Four motor leads of 5.5 mm pass from a robot's elbow into its forearm, through the middle of a geared drive full of grease. Something must line that way. It is fixed in the forearm, in a reamed hole of Ø21 through a 27 mm wall, and turns with it by ±180°. Measured from a plane 2 mm in front of that wall, a 22 × 35 × 5 lip seal in the elbow housing sits between 213 and 218.5 mm. In between, a hollow shaft with a 24 mm bore spins round it at up to 1,760 rpm. At the elbow end a barbed plastic bush for an 18 mm bore, itself 16 mm inside, keeps the twisting leads off the edge. The forearm is pushed on from the front, so the seal is entered blind; 1,500 a year.

The seal wants a round, smooth surface of 22 mm, and the spinning shaft leaves 24 mm. A steel tube of 22 mm outside fits both, with 1 mm of air all round. Its 18 mm bore holds the four leads, which bundle to about 13 mm.

I start from precision tube, turn the ends and grind the seal's band. Drawing leaves lengthwise marks that can leak under the lip, so from 210 to 220 mm the tube is plunge-ground to 22 h11 and Ra 0.2 to 0.8 µm. One end is brought down to 21.06 mm over 29 mm, which fills the hole and stands 2 mm out in front, so it presses in with 0.06 mm of interference. The small step behind it shows when it is home. The wall there is still 1.5 mm.

The tube is 224 mm long and keeps its full diameter up to 220 mm, just past the seal. The last 4 mm taper to 20 mm, so the end opens the lip instead of folding it. The bore's front mouth is eased for the leads, its rear mouth for the bush.

The part in FreeCAD (millimetres):

```python
"""J4 cable tube."""

import FreeCAD as App
import Part
from FreeCAD import Vector

J4_TUBE_D = 22
J4_TUBE_SEAT = 21
J4_TUBE_NOSE = 20
J4_TUBE_BORE = 18
J4_TUBE_LENGTH = 224
J4_TUBE_OUTSIDE = [(10, 0), (J4_TUBE_SEAT / 2 + 0.03, 1.5), (J4_TUBE_SEAT / 2 + 0.03, 29), (J4_TUBE_D / 2, 29.5),
                   (J4_TUBE_D / 2, J4_TUBE_LENGTH - 4), (J4_TUBE_NOSE / 2, J4_TUBE_LENGTH)]  # the taper opens the seal's lip
J4_TUBE_INSIDE = [(J4_TUBE_BORE / 2 + 0.6, 0), (J4_TUBE_BORE / 2, 1), (J4_TUBE_BORE / 2, J4_TUBE_LENGTH - 1), (J4_TUBE_BORE / 2 + 0.3, J4_TUBE_LENGTH)]


def turned(profile):
    points = [Vector(r, 0, z) for r, z in profile]
    face = Part.Face(Part.makePolygon(points + points[:1]))
    return face.revolve(Vector(0, 0, 0), Vector(0, 0, 1), 360)


tube = turned(J4_TUBE_OUTSIDE + J4_TUBE_INSIDE[::-1])

result = tube
Part.show(result)
```
